- Holds the clamp that grips a robot's wire harness and air hose on its turning axis, above the slewing ring. The stay turns with the column.
- Datum: the middle of two M6 threads, 56 mm apart, in a face that looks down. The turning axis is 128 mm away, square to the line of the threads.
- The way up is a round opening of 110 mm radius about the axis. Below the face, everything must stay within 160 mm of the axis. From 76 mm above the datum, a cast wall of the column stands on the threads' side of the axis, 29 mm from it.
- The clamp is 72 × 24 mm and 39 high, with two M6 screws 56 apart. Its middle sits 320 mm above the datum and its foot 20 mm short of the axis, so that the harness runs vertically on the axis.
- Load: allow 50 N at the clamp in any direction, from the harness's weight and twist.
- Dry, some grease. 500 a year.

The clamp sits high above a face that looks down, so the stay starts under that face, runs toward the axis and turns up through the opening. One 90° bend does it, and a laser-cut strip of S355 needs no tooling.

I make the strip 6 mm thick because the clamp's screws thread straight into it, and 6 mm gives an M6 one diameter of thread. It is 76 mm wide, which leaves 10 mm outside each screw's centre. The worst 50 N pull bends the upright with 50 × 320 = 16 N m, or 35 MPa on a 76 × 6 section, and moves the clamp 3 to 4 mm. The upright's back is 26 mm from the axis, which leaves 3 mm to the column's wall. The worst pull that way can close this gap: the upright then leans on the wall, which costs it some coat but no strength.

The bend has a 10 mm inside radius. It puts the upright's far face 108 mm from the threads, which is 20 mm short of the axis as asked. The foot ends 14 mm behind its screws, inside the 160 mm limit. Powder coat keeps rust off.

The part in build123d (millimetres):

```python
"""Swing stay, drawn upside down: the origin is the datum, X runs toward the turning axis and Z looks down."""

import math
from types import SimpleNamespace as Sizes
from typing import NamedTuple
from build123d import *

class Eye(NamedTuple):
    """A circle that an outline wraps."""
    x: float
    y: float
    r: float


class Stay(NamedTuple):
    """A bent strip: legs (length, the bend after it), the last leg's corners, and the clamp's seat on it (along, across, turned, side)."""
    legs: list
    tip: list
    seat: tuple


LEFT = (0, 1, 0)
RIGHT = (0, -1, 0)
AHEAD = (1, 0, 0)
CLEARANCE = {3: 3.4, 4: 4.5, 5: 5.5, 6: 6.6, 8: 9, 10: 11, 12: 13.5, 16: 17.5, 20: 22}
CLAMP_SPAN = 56
STRIP = Sizes(t=6, radius=10, k=0.43, half=38, foot=14)
STRAIGHT_TIP = [(16, -STRIP.half, 6), (16, STRIP.half, 6)]
SWING_STAY = Stay([(92, -90)], [(310 + x, y, r) for x, y, r in STRAIGHT_TIP], (310, 0, 0, 1))


def outline(corners):
    """A face in XY, drawn anticlockwise through corners (x, y, radius) and round eyes. A radius that has no room is made smaller."""
    runs = []
    for a, b in zip(corners, corners[1:] + corners[:1]):
        ra, rb = (c.r if isinstance(c, Eye) else 0 for c in (a, b))
        span = Vector(b[0] - a[0], b[1] - a[1])
        lean = math.atan2(span.Y, span.X) - math.asin((rb - ra) / span.length)
        way, out = Vector(math.cos(lean), math.sin(lean)), Vector(math.sin(lean), -math.cos(lean))
        runs.append((Vector(*a[:2]) + out * ra, Vector(*b[:2]) + out * rb, way))
    joints = list(zip(corners, runs[-1:] + runs, runs))
    cuts = [0 if isinstance(c, Eye) or len(c) < 3 else c[2] * math.tan(math.radians(a[2].get_angle(b[2])) / 2) for c, a, b in joints]
    room = [((end - start).length - 0.5) / (p + q + 1e-9) for (start, end, _), p, q in zip(runs, cuts, cuts[1:] + cuts[:1])]
    cuts = [cut * min(1, room[k - 1], room[k]) for k, cut in enumerate(cuts)]
    bends = [(a[1] - a[2] * cut, a[2], b[0] + b[2] * cut) for (_, a, b), cut in zip(joints, cuts)]
    edges = []
    for (start, way, end), (onward, _, _) in zip(bends, bends[1:] + bends[:1]):
        edges += [Edge.make_tangent_arc(start, way, end)] if (end - start).length > 1e-6 else []
        edges.append(Edge.make_line(end, onward))
    return Face(Wire(edges))


def bend_centre(angle):
    return STRIP.t + STRIP.radius if angle > 0 else -STRIP.radius


def stay_legs(stay):
    """Each leg's place, and its outline in the flat."""
    place, legs = Location(), []
    for length, angle in stay.legs:
        start, corner = (0, 0) if legs else (-STRIP.foot, 6)
        legs.append((place, outline([(start, -STRIP.half, corner), (length, -STRIP.half), (length, STRIP.half), (start, STRIP.half, corner)])))
        place = place * Pos(length, 0, bend_centre(angle)) * Rot(0, -angle, 0) * Pos(0, 0, -bend_centre(angle))
    return [*legs, (place, outline([(0, -STRIP.half), *stay.tip, (0, STRIP.half)]))]


def stay_seat(stay):
    along, across, turn, side = stay.seat
    return stay_legs(stay)[-1][0] * Pos(along, across, STRIP.t * (side > 0)) * Rot(0, 0, turn) * Rot(180 * (side < 0), 0, 0)


stay = SWING_STAY

legs = stay_legs(stay)
with BuildPart() as strip:
    for (place, leg), (length, angle) in zip(legs, [*stay.legs, (0, 0)]):
        add(place * Solid.extrude(leg, (0, 0, STRIP.t)))
        if angle:
            edge = Face.make_rect(2 * STRIP.half, STRIP.t, Plane((length, 0, STRIP.t / 2), x_dir=LEFT, z_dir=AHEAD))
            add(place * Solid.revolve(edge, abs(angle), Axis((length, 0, bend_centre(angle)), RIGHT if angle > 0 else LEFT)))
    for place, d in ((Location(), CLEARANCE[6]), (stay_seat(stay), 6)):
        with Locations(place), GridLocations(0, CLAMP_SPAN, 1, 2):
            Cylinder(d / 2, 3 * STRIP.t, mode=Mode.SUBTRACT)

result = strip.part
```
